- Closes the rear of a servo motor's frame, carries the rear bearing and bears the position encoder.
- Datum: motor axis and the frame's rear face, z toward the shaft end, x toward the cables. Sizes in mm.
- Frame: bore 75, to be sealed to IP65; outline 80 square with fluted corners; M4 screws at (35.5, -22) and quarter turns; 2.5 dowel at (-37.5, 15), standing out 2.
- Bearing 6002 (15 x 32 x 9) from z = -1 to 8. A plate at z = 8 clamps its outer ring, with M3 countersunk screws from behind on radius 20, at 90, 210 and 330 degrees.
- Behind, at z = -4: encoder base, centred in a 27 hole, with M3 screws at (±29.5, 0); cover, with M2.5 screws at (35.5, 22) and quarter turns.
- Bearing loads: 124 N radial, 222 N rearward. Up to 100 °C.
- 60,000 a year.

At 60,000 a year a shallow A380 die casting gives ribs and bosses for nothing. Turning finishes the fits and faces, and the screw holes are drilled. Spigot and bearing seat are both cut from the front, so one chucking can keep them concentric.

The plate is 4 mm thick at its rim and 3 mm in the pocket between spigot and bearing boss. Six ribs 3 mm thick tie the two together. The 5 mm spigot has a groove for an O-ring of 1.5 mm cord, with about 2 mm of wall behind it.

The seat is 32.01 mm. Warmed by 80 K, from 20 to 100 °C, it opens by another 32 x 11e-6 x 80 = 0.028 mm, so the fit alone can't hold the ring. The boss therefore ends at 7.85 mm: the bearing stands 0.15 mm proud, and the plate clamps the ring and not the boss. Rearward thrust goes into the 3 mm floor round the 27 mm hole.

The part in build123d (millimetres):

```python
"""Rear bracket."""

import math
from build123d import *

UP = (Align.CENTER, Align.CENTER, Align.MIN)
DOWN = (Align.CENTER, Align.CENTER, Align.MAX)
CLEARANCE = {2.5: 2.9, 3: 3.4, 4: 4.5}
LEAD_IN = 0.5
SIDE = 80
FLANK = 26  # from the middle of a side to the flute
LOBE_R = 4
FLUTE_R = 6.5
LOBE_SCREW = (35.5, 22)  # a screw in each lobe: M4 for flange and bracket, M2.5 for the cover
DOWEL_AT = (-37.5, 15)
DOWEL_D = 2.5
DOWEL_OUT, DOWEL_PLAY = 2.5, 0.1  # its holes in flange and bracket
FLANGE_T = 9.5
STOCK = 0.5
DRAFT_IN = 3
RIB_T = 3
CAST_R = 1
FRAME_L = 86.5
FRAME_REAR = -FLANGE_T - FRAME_L
STATOR_D = 75  # H6: shrink seat, and the bracket's spigot
SPIGOT_L, SPIGOT_PLAY = 5, 0.04
GROOVE_W = 2
GROOVE_DEPTH = 1.15
GROOVE_AT = 2.5
BRACKET_T = 4
BRACKET_REAR = FRAME_REAR - BRACKET_T
REAR_SEAT_D, REAR_WALL = 32.01, 3  # H6 for bearing 6002
REAR_PASSAGE_D = 27  # clears the inner ring and centres the encoder base
REAR_BOSS_R, LUG_R = 19, 3.7
BRACKET_POCKET_R = 34.4
BASE_BOSS_H = 4
REAR_BEARING = (15, 32, 9, 20.4)
REAR_SEAT_FLOOR = BRACKET_REAR + REAR_WALL
REAR_SHOULDER = REAR_SEAT_FLOOR + REAR_BEARING[2]
RETAINER_NIP = 0.15  # the bearing stands proud of its boss, so that the retainer clamps the outer ring
REAR_BOSS_H = REAR_SHOULDER - FRAME_REAR - RETAINER_NIP
RETAINER_SCREW_R = 20
SINK_D = 6.9
BASE_SCREW_R = 29.5
COVER_SCREW_D = 2.5


def polar(r, degrees):
    return r * math.cos(math.radians(degrees)), r * math.sin(math.radians(degrees))


def slope(degrees):
    return math.tan(math.radians(degrees))


def pinwheel(x, y):
    """A place, and the three that quarter turns bring it to."""
    return [(x, y), (-y, x), (-x, -y), (y, -x)]


LOBES_A = pinwheel(*LOBE_SCREW)  # seen from the shaft: cover screws; from the rear: body screws
LOBES_B = pinwheel(LOBE_SCREW[0], -LOBE_SCREW[1])  # from the shaft: body screws; from the rear: cover screws
RETAINER_SCREWS = [polar(RETAINER_SCREW_R, a) for a in (90, 210, 330)]
BASE_SCREWS = [(BASE_SCREW_R, 0), (-BASE_SCREW_R, 0)]


def section(*points):
    """A closed section in the plane through the axis, from (radius, height) points."""
    with BuildSketch(Plane.XZ) as sketch:
        Polygon(*points, align=None)
    return sketch.sketch


def outline(z=0, inset=0):
    """The fluted square."""
    with BuildSketch(Plane.XY.offset(z)) as sketch:
        Rectangle(SIDE - 2 * inset, SIDE - 2 * inset)
        with GridLocations(SIDE, SIDE, 2, 2):
            RectangleRounded(SIDE - 2 * (FLANK - inset), SIDE - 2 * (FLANK - inset), FLUTE_R + inset, mode=Mode.SUBTRACT)
        fillet([v for v in sketch.vertices() if max(abs(v.X), abs(v.Y)) > SIDE / 2 - inset - 0.01], LOBE_R - inset)
    return sketch.sketch


def spigot_cut(bore, face, way):
    """What the lathe takes off round a spigot that stands on a face: fit, O-ring groove and lead-in."""
    r, floor = (bore - SPIGOT_PLAY) / 2, bore / 2 - GROOVE_DEPTH
    near, far = GROOVE_AT - GROOVE_W / 2, GROOVE_AT + GROOVE_W / 2
    points = [(SIDE, 0), (r, 0), (r, near), (floor, near), (floor, far), (r, far), (r, SPIGOT_L - LEAD_IN), (r - 2 * LEAD_IN, SPIGOT_L + LEAD_IN), (SIDE, SPIGOT_L + LEAD_IN)]
    return section(*[(x, face + way * z) for x, z in points])


def bracket_casting():
    boss_end, lean = REAR_BOSS_H + STOCK, slope(DRAFT_IN)
    floor = REAR_SEAT_FLOOR - FRAME_REAR
    with BuildPart() as casting:
        extrude(outline(-BRACKET_T - STOCK), amount=BRACKET_T + 2 * STOCK, taper=2)
        Cone(STATOR_D / 2 + STOCK + SPIGOT_L * lean, STATOR_D / 2 + STOCK, SPIGOT_L, align=UP)
        with BuildSketch(Plane.XZ) as pocket:
            Polygon((0, floor), (BRACKET_POCKET_R - 0.5, floor), (BRACKET_POCKET_R, SPIGOT_L), (0, SPIGOT_L), align=None)
            fillet(pocket.vertices().group_by(Axis.Y)[0].sort_by(Axis.X)[-1], CAST_R)
        revolve(axis=Axis.Z, mode=Mode.SUBTRACT)
        with Locations((0, 0, floor)):
            Cone(REAR_BOSS_R + boss_end * lean, REAR_BOSS_R, boss_end - floor, align=UP)
            with Locations(*RETAINER_SCREWS):
                Cone(LUG_R + boss_end * lean, LUG_R, boss_end - floor, align=UP)
            with Locations(*BASE_SCREWS):
                Cone(LUG_R, LUG_R - 0.4, BASE_BOSS_H - floor, align=UP)
        with BuildSketch(Plane.XY.offset(floor - STOCK)):
            with PolarLocations((REAR_BOSS_R + BRACKET_POCKET_R) / 2, 6):
                Rectangle(BRACKET_POCKET_R - REAR_BOSS_R + 2, RIB_T)
        extrude(amount=BASE_BOSS_H - floor - STOCK, taper=5)
        seat, passage = REAR_SEAT_D / 2 - STOCK / 2, REAR_PASSAGE_D / 2 - STOCK
        revolve(section((0, boss_end), (seat, boss_end), (seat - 0.55, floor + STOCK), (passage, floor + STOCK), (passage - 0.4, -BRACKET_T - STOCK), (0, -BRACKET_T - STOCK)), axis=Axis.Z, mode=Mode.SUBTRACT)
    return casting.part


boss_end, floor, seat, passage = REAR_BOSS_H, REAR_SEAT_FLOOR - FRAME_REAR, REAR_SEAT_D / 2, REAR_PASSAGE_D / 2
with BuildPart() as bracket:
    add(bracket_casting())
    split(bisect_by=Plane.XY.offset(-BRACKET_T))
    split(bisect_by=Plane.XY.offset(boss_end), keep=Keep.BOTTOM)
    revolve(spigot_cut(STATOR_D, 0, 1), axis=Axis.Z, mode=Mode.SUBTRACT)
    revolve(section((0, boss_end), (seat + LEAD_IN, boss_end), (seat, boss_end - LEAD_IN), (seat, floor), (passage, floor), (passage, LEAD_IN - BRACKET_T), (passage + LEAD_IN, -BRACKET_T), (0, -BRACKET_T)), axis=Axis.Z, mode=Mode.SUBTRACT)
    with Locations(*LOBES_B):
        Hole(CLEARANCE[4] / 2)
    with Locations(*LOBES_A):
        Hole(COVER_SCREW_D / 2)
    with Locations(*BASE_SCREWS):
        Hole(3 / 2)
    with Locations(*[Location((x, y, -BRACKET_T), (180, 0, 0)) for x, y in RETAINER_SCREWS]):
        CounterSinkHole(CLEARANCE[3] / 2, SINK_D / 2, counter_sink_angle=90)
    with Locations(DOWEL_AT):
        Cylinder((DOWEL_D + DOWEL_PLAY) / 2, DOWEL_OUT, align=DOWN, mode=Mode.SUBTRACT)

result = bracket.part
```
